- Upright that carries a camera head above the deck of an indoor robot. 500 a year.
- Datums: the deck's top, and the upright's front face.
- Foot: a steel trough on the deck, 60 mm wide, 15 mm high, 3 mm walls, open at the top. Its front end is cut at 45 degrees for a permanent joint with this part.
- Neck: a block 53.6 mm wide, held inside the upright with its top 263 mm above the deck. Each of its sides has M3 threads at 247 and 254.5 mm, 10 mm behind the front face.
- Rear cover: a sheet channel that closes the upright's back, with M3 threads in its sides at 41 and 202 mm, also 10 mm behind the front face.
- A 3.8 mm camera cable runs inside and is laid in from behind.
- Load: a 50 N shove in any direction, 311 mm above the deck.

The cable is laid in from behind and the neck sits inside, so the section must be open at the back. Steel channel of 60 × 15 × 3 mm matches the foot's trough. It is not a stock section: cold-formed channel of 60 × 30 × 3 mm is, and its side walls are cut down to 15 mm. Sawn at 45 degrees, it meets the foot wall to wall, ready for welding.

The web faces forward and is 263 mm long, so its end is flush with the neck's top. Each side wall has four countersunk M3 holes, 10 mm behind the front face: two for the cover and two for the neck. Sunk heads keep the sides smooth.

The channel is weakest fore and aft, at the lowest holes, 41 mm up. There the shove gives 50 × 270 = 13,500 N mm on about 222 mm³, or 61 MPa, a small part of what S355 stands. The head moves some 0.6 mm by the channel's own bending.

CAD program (build123d, mm):

```python
"""Mast column."""

from build123d import *

DECK_TOP = 288
MAST_W = 60
MAST_D = 15
MAST_T = 3
MAST_TOP = 551
MAST_L = MAST_TOP - DECK_TOP
SIDE_SCREW_Y = 10  # behind the front face, clear of the channel's inside corners: round, to 5 at most, but drawn sharp here
COLUMN_SCREWS, NECK_SCREWS = (41, 202), (247, 254.5)  # above the deck
CLEAR = {3: 3.4, 4: 4.5, 5: 5.5, 6: 6.6, 8: 9}
SINK = 2.24  # ISO 10642 head over its thread
CHANNEL = [(-MAST_W / 2, 0), (MAST_W / 2, 0), (MAST_W / 2, MAST_D), (MAST_W / 2 - MAST_T, MAST_D), (MAST_W / 2 - MAST_T, MAST_T),
           (MAST_T - MAST_W / 2, MAST_T), (MAST_T - MAST_W / 2, MAST_D), (-MAST_W / 2, MAST_D)]
length = MAST_L
side_screws = COLUMN_SCREWS + NECK_SCREWS

with BuildPart() as channel:
    with BuildSketch():
        Polygon(*CHANNEL, align=None)
    extrude(amount=length)
    split(bisect_by=Plane((0, 0, 0), z_dir=(0, -1, 1)), keep=Keep.TOP)
    with Locations(*[Pos(side * MAST_W / 2, SIDE_SCREW_Y, z) * Rot(0, side * 90, 0) for z in side_screws for side in (-1, 1)]):
        CounterSinkHole(CLEAR[3] / 2, SINK * 3 / 2, MAST_T, 90)

result = channel.part
```
